The upper rear wall of our lunar rover must throw heat to space and reflect sunlight. Please design its facing; we need two a year.

Datum: the wall's centre line at its lower edge, seen from behind, x right, h up, in mm. The wall's half width falls from 90 at h 134 to 76 at h 223, where the deck begins. A blanket covers everything up to 134.

Keep clear of:
- a camera plate, 58 square, at (31, 165)
- a thermal imager, 28 across, at (−38, 171), with 5.5 screw heads at (−48, 191) and (−28, 191)
- an insulator, 11 across, at (−42, 143)
- grommets: 12 across at (−67, 146), 9 across at (−62, 197)
- a bracket, 24 wide and 20 high, at (−62, 212)
- three ribs, 6 thick, at x −40, 8 and 36, from h 197 up

Air pressure drops to vacuum within minutes during the ascent.

The facing needs area, a face that reflects sunlight yet emits heat, and almost no mass, so it is one PET film, 0.3 thick, metallised on its back only and bonded to the wall by that side. The clear PET must face outward, as it emits the heat while the metal behind it reflects the sun; with the metal outward the film would emit hardly any heat. A laser cuts it flat; an outline with this many openings needs no tool that way.

It runs from 135 to 222 high and stays 2 inside the wall's sloping edges. The openings clear their neighbours by 0.5 or so. Under the camera plate only a 0.5 mm strip would be left, so that opening runs out through the lower edge. The bracket, the grommet below it and one screw head share one corner cut-out.

Air trapped under a bonded film would lift it in the ascent. Pores of 1.5 on a staggered 8 mm grid let it out, and their centres stay over 2 from every edge so that they start no tears.

The narrowest necks are about 2, below the insulator's opening and between the camera's opening and the slots for two ribs. The film has to be laid on its backing sheet until it is stuck down.

CAD program (CadQuery, mm):

```python
"""Rear radiator."""

import math
import cadquery as cq

FOIL_T = 0.3
PLUG_HOLE = 9  # passes a lead's micro plug, which is 8.1 across its corners
TUB_H = 68
WALL_H = 223
LOW_X = 100
TOP_X = 76
LEAN = math.degrees(math.atan2(LOW_X - TOP_X, WALL_H - TUB_H))
REAR_FOIL_H = 134
REAR_GUSSETS = (-40, 8, 36)
REAR_GUSSET = (34, 26)
GUSSET_T = 6
REAR_CAMERA = (31, 165)
IMAGER = (-38, 171)
LOW_NEEDLE = (-42, 143)
IMAGER_SCREWS = [(-10, 20), (10, 20)]
PROBE_BRACKET = (-62, 212)
PLATE_W = 58
PROBE_WAY = (PROBE_BRACKET[0], 197)
CHARGE_WAY = (-67, 146)


def around(centre, spots):
    return [(centre[0] + x, centre[1] + y) for x, y in spots]


def half_width(h):
    return LOW_X - max(h - TUB_H, 0) * math.tan(math.radians(LEAN))


def discs(spots, d):
    return cq.Workplane("XY").pushPoints(spots).circle(d / 2).extrude(FOIL_T)


def patch(x0, x1, y0, y1, r=1):
    return (
        cq.Workplane("XY")
        .box(x1 - x0, y1 - y0, FOIL_T, centered=False)
        .edges("|Z")
        .fillet(r)
        .translate((x0, y0, 0))
    )


def upper_wall(low):
    points = [(way * (half_width(h) - 2), h) for way, h in ((-1, low), (1, low), (1, WALL_H - 1), (-1, WALL_H - 1))]
    return cq.Workplane("XY").polyline(points).close().extrude(FOIL_T).edges("|Z").fillet(1)


sheet = (
    upper_wall(REAR_FOIL_H + 1)
    .cut(patch(REAR_CAMERA[0] - PLATE_W / 2 - 0.5, REAR_CAMERA[0] + PLATE_W / 2 + 0.5, 120, REAR_CAMERA[1] + PLATE_W / 2 + 0.5))
    .cut(patch(-90, PROBE_BRACKET[0] + 13, PROBE_WAY[1] - 5.5, WALL_H + 5))
)
for x in REAR_GUSSETS:
    sheet = sheet.cut(patch(x - GUSSET_T / 2 - 0.5, x + GUSSET_T / 2 + 0.5, WALL_H - REAR_GUSSET[1] - 0.3, WALL_H + 5, 0.3))
for spots, d in (([IMAGER], 29), (around(IMAGER, IMAGER_SCREWS), 6.5), ([LOW_NEEDLE], 12), ([CHARGE_WAY], PLUG_HOLE + 4)):
    sheet = sheet.cut(discs(spots, d))

foil = sheet.solids().val()
wires = sheet.faces("<Z").val().Wires()
grid = [(x + 4 * (h % 16 > 0), h) for h in range(136, WALL_H, 8) for x in range(-88, 88, 8)]
pores = [
    (x, y)
    for x, y in grid
    if foil.isInside(cq.Vector(x, y, FOIL_T / 2))
    and min(cq.Vertex.makeVertex(x, y, 0).distance(wire) for wire in wires) > 2
]

result = sheet.cut(discs(pores, 1.5))
```
